Twelve iced cupcakes travel on this insert, which lies loose in a box and is lifted out by a handle at each end. Dimensions are from the centre of the box's floor.

- The floor is 320.8 x 236.8 mm inside the walls, with 12 mm corners. The next floor is 79 mm up.
- Paper cases are 50 mm across the base, 70 mm across the top and 35 mm high. Cakes are up to 60 mm tall and 100 g each, and mustn't slide or touch.
- Each handle stands on two feet that plug in from above, with their shoulders 12 mm above the floor. A foot is 16 mm wide (y) and 6.3 mm thick (x), centred at x = ±153.75, y = ±63, and reaches 11.5 mm below the shoulder. Its hook sticks out 0.9 mm toward y = 0 and catches upward, 7 mm below the shoulder.
- Food contact, washed in hot water.
- Yearly need: 200,000.

Cases 70 mm wide at the top set the grid. Four by three rings at 73 mm pitch leave 3 mm between cakes. Each ring has a 53.5 mm bore and stands 9.5 mm high, so a tapered case sinks about 7 mm and wedges before it touches the plate.

The tray is 318 x 234 mm, which leaves about 1.5 mm a side in the box. The plate is 1.5 mm thick, with its underside 5.3 mm above the floor. That gives the handles' hooks an edge to catch under, with 0.3 mm of play, and room for ribs. Eleven ribs run from end to end, because the tray hangs from its ends when lifted. I still expect it to sag about 4 mm with twelve cakes, to be tested.

Collars round the sockets guide the feet up to the border's top. Each short edge also has two finger notches.

It is injection-moulded in food-contact polypropylene from a central gate. A round rib underneath keeps the gate's stub off the floor.

The model, in FreeCAD:

```python
"""Tray."""

from math import cos, radians, tan
import FreeCAD as App
import Part
from FreeCAD import Vector

DRAFT, RIB_DRAFT = 1, 0.6
ROOT_R = 0.4
SPRUE_RING_D = 14
LUG_Y = 28.5
TRAY_L, TRAY_W, TRAY_R, TRAY_H, TRAY_T = 318, 234, 14, 12, 1.5
PLATE_Z = 5.3
COLUMNS, ROWS, RING_PITCH, RING_D, RING_H = 4, 3, 73, 56, 9.5
RING_BORE = 53.5  # a standard paper case (50 mm at its base, 70 at its top) sinks 7 mm in and is gripped by its taper
NOTCH_MOUTH, NOTCH_FLOOR, NOTCH_DEPTH, NOTCH_R = 36, 18, 12, 3
BORDER_T, TRAY_RIB_T, TRAY_RIB_Y = 2, 1.1, (0, LUG_Y, 87, 102)
SOCKET_PLAY, COLLAR_T = 0.1, 1.8
BAIL_W = 142
OPENING_W = 110
TENON_T = 6.3
HOOK = 0.9
HOOK_PLAY = 0.3
BAIL_X = TRAY_L / 2 - BORDER_T - SOCKET_PLAY - TENON_T


def lean(height, angle=DRAFT):
    return height * tan(radians(angle))


def walk(corners):
    """Each corner with its radius and the directions of the sides before and after it."""
    points = [Vector(c[0], c[1], 0) for c in corners]
    steps = []
    for i, c in enumerate(corners):
        before = (points[i] - points[i - 1]).normalize()
        after = (points[(i + 1) % len(points)] - points[i]).normalize()
        steps.append((points[i], c[2] if len(c) == 3 else 0, before, after))
    return steps


def outline(corners):
    """A closed wire from corners (u, v) or (u, v, radius)."""
    bends = []
    for corner, radius, before, after in walk(corners):
        half = before.getAngle(after) / 2
        reach = radius * tan(half)
        middle = corner + (after - before).normalize() * (radius / cos(half) - radius)
        bends.append((corner - before * reach, middle, corner + after * reach, radius))
    edges = []
    for i, (start, middle, end, radius) in enumerate(bends):
        edges.append(Part.LineSegment(bends[i - 1][2], start).toShape())
        if radius:
            edges.append(Part.Arc(start, middle, end).toShape())
    return Part.Wire(edges)


def inset(corners, distance):
    """Counterclockwise corners, moved in by distance along with their roundings."""
    moved = []
    for corner, radius, before, after in walk(corners):
        inward = Vector(-before.y - after.y, before.x + after.x, 0)
        p = corner + inward * (distance / (1 + before.dot(after)))
        if radius:
            convex = before.cross(after).z > 0
            moved.append((p.x, p.y, radius - distance if convex else radius + distance))
        else:
            moved.append((p.x, p.y))
    return moved


def drafted(corners, start, end, angle=DRAFT):
    """The outline extruded from z = start to end; its sides lean in by angle."""
    base = outline(corners).translated(Vector(0, 0, start))
    tip = outline(inset(corners, lean(abs(end - start), angle))).translated(Vector(0, 0, end))
    return Part.makeLoft([base, tip], True, True)


def edges_at(shape, z):
    return [e for e in shape.Edges if abs(e.CenterOfMass.z - z) < 1e-4]


def pocket(floor, mouth):
    """The room inside the border, which widens from its rounded floor to its mouth."""
    rim = inset(plan, BORDER_T - lean(abs(mouth - floor)))
    room = drafted(rim, mouth, floor)
    return room.makeFillet(ROOT_R, edges_at(room, floor))


def both_sides(*corners):
    """The corners of one half, followed by their mirror image in u."""
    return [*corners, *[(-c[0], *c[1:]) for c in reversed(corners)]]


def rectangle(u, v, length, width, *radius):
    """The corners of a rectangle centred on (u, v)."""
    return [(u + i * length / 2, v + j * width / 2, *radius) for i, j in ((-1, -1), (1, -1), (1, 1), (-1, 1))]


def sprue_ring():
    """A round rib that keeps the cut end of a sprue off the ground."""
    outside, slope = SPRUE_RING_D / 2, lean(PLATE_Z, RIB_DRAFT)
    inside = outside - TRAY_RIB_T
    profile = Part.makePolygon([
        Vector(inside, 0, PLATE_Z),
        Vector(outside, 0, PLATE_Z),
        Vector(outside - slope, 0, 0),
        Vector(inside + slope, 0, 0),
        Vector(inside, 0, PLATE_Z),
    ])
    return Part.Face(profile).revolve(Vector(0, 0, 0), Vector(0, 0, 1), 360)


x, top = TRAY_L / 2, PLATE_Z + TRAY_T
notches = [(x - deep * NOTCH_DEPTH, y + w / 2, NOTCH_R) for y in (-LUG_Y, LUG_Y) for deep, w in ((0, -NOTCH_MOUTH), (1, -NOTCH_FLOOR), (1, NOTCH_FLOOR), (0, NOTCH_MOUTH))]
plan = both_sides((x, -TRAY_W / 2, TRAY_R), *notches, (x, TRAY_W / 2, TRAY_R))
socket_l, socket_w = (BAIL_W - OPENING_W) / 2 + 2 * SOCKET_PLAY, TENON_T + 2 * SOCKET_PLAY
sockets = [(i * (BAIL_X + TENON_T / 2), j * (BAIL_W + OPENING_W) / 4) for i in (-1, 1) for j in (-1, 1)]

# A plate inside a border that stands up and down from it
tray = drafted(plan, PLATE_Z, TRAY_H).fuse(drafted(plan, PLATE_Z, 0))
tray = tray.cut(pocket(top, TRAY_H)).cut(pocket(PLATE_Z, 0))
tray = tray.makeFillet(ROOT_R, edges_at(tray, TRAY_H))

bore, outside = RING_BORE / 2, RING_D / 2
ring_profile = outline([(bore - 1, -1), (outside + 1, -1), (outside + 1, 0), (outside, 0, ROOT_R), (outside - lean(RING_H), RING_H, ROOT_R),
                        (bore + lean(RING_H), RING_H, ROOT_R), (bore, 0, ROOT_R), (bore - 1, 0)])
upright = ring_profile.rotated(Vector(0, 0, 0), Vector(1, 0, 0), 90)
ring = Part.Face(upright).revolve(Vector(0, 0, 0), Vector(0, 0, 1), 360)
tray = tray.multiFuse([
    ring.translated(Vector((i - (COLUMNS - 1) / 2) * RING_PITCH, (j - (ROWS - 1) / 2) * RING_PITCH, top))
    for i in range(COLUMNS)
    for j in range(ROWS)
])

# Ribs carry the plate on the bin's floor, and from handle to handle when it is lifted. Two flank each socket and leave room for the hook
flanks = (OPENING_W / 2 - HOOK - 2 * TRAY_RIB_T, BAIL_W / 2 + HOOK_PLAY + TRAY_RIB_T / 2)
rib_ys = sorted({side * y for y in (*TRAY_RIB_Y, *flanks) for side in (1, -1)})
rib_plans = [rectangle((i - (COLUMNS - 2) / 2) * RING_PITCH, 0, TRAY_RIB_T, TRAY_W) for i in range(COLUMNS - 1)]
rib_plans += [rectangle(0, y, TRAY_L, TRAY_RIB_T) for y in rib_ys]
rib_plans += [
    rectangle(i * (BAIL_X - SOCKET_PLAY - COLLAR_T / 2), j * sum(flanks) / 2, COLLAR_T, flanks[1] - flanks[0])
    for i in (-1, 1)
    for j in (-1, 1)
]
ribs = [drafted(p, PLATE_Z, 0, RIB_DRAFT) for p in rib_plans]
ribs = ribs[0].multiFuse(ribs[1:])
ribs = ribs.cut(Part.makeCylinder(SPRUE_RING_D / 2 - TRAY_RIB_T / 2, 2 * TRAY_H, Vector(0, 0, -TRAY_H)))
ribs = ribs.fuse(sprue_ring())
ribs = ribs.common(Part.Face(outline(inset(plan, BORDER_T / 2))).extrude(Vector(0, 0, TRAY_H)))
tray = tray.fuse(ribs)

# Sockets for the handles' feet
within = Part.makeBox(TRAY_L - BORDER_T, TRAY_W, 4 * TRAY_H, Vector(-(TRAY_L - BORDER_T) / 2, -TRAY_W / 2, -2 * TRAY_H))
collars = [
    drafted(rectangle(u, v, socket_w + 2 * COLLAR_T, socket_l + 2 * COLLAR_T, 1), top, TRAY_H).common(within)
    for u, v in sockets
]
tray = tray.multiFuse(collars)
for mouth in (TRAY_H, 0):
    widening = 2 * lean(abs(mouth - PLATE_Z), RIB_DRAFT)
    for u, v in sockets:
        tray = tray.cut(drafted(rectangle(u, v, socket_w + widening, socket_l + widening), mouth, PLATE_Z, RIB_DRAFT))

result = tray.removeSplitter()
Part.show(result)
```
